Inside a vacuum pump's cabinet, cable looms cross open space between the frame and the pump. At three places they need something to be tied to.

- Two of the supports start from the underside of a square steel tube, 20 mm wide, and reach down. The third starts from the upright face of a steel bar and reaches forward.
- Ties sit between 50 and 105 mm from the root, at most two on a support. The bundles are 3 to 10 mm thick, and one support has bundles on both sides.
- No bundle puts more than 50 g on a tie. Transport adds 1 g in any direction.
- Edges must not cut ties or insulation.
- One design for all three places, 3,000 pieces a year.

A plain strip is enough here. I saw it from 15 x 3 mm flat bar in S235, 120 mm long, deburr it and weld one end to the frame.

It has no holes or slots. A cable tie goes round the whole strip, so a bundle can lie on either face and at any height. That lets one part serve three places with different bundles. The last tie sits at 105 mm, and 15 mm of strip remains beyond it.

At 15 mm wide, the strip stays within the 20 mm tube that it is welded to.

Strength isn't a concern. 50 g at 2 g weighs about 1 N, and a strip carries two ties at most. Even with both at 105 mm, 2 N x 105 mm / (15 x 3² / 6) is 9 MPa across the thin side.

The part in OpenSCAD (millimetres):

```openscad
// Loom stay.

$fn = 96;

STAY_W = 15;
STAY_T = 3;
STAY_L = 120;

module stay() {
    linear_extrude(height = STAY_L)
        square([STAY_W, STAY_T], center = true);
}

stay();
```
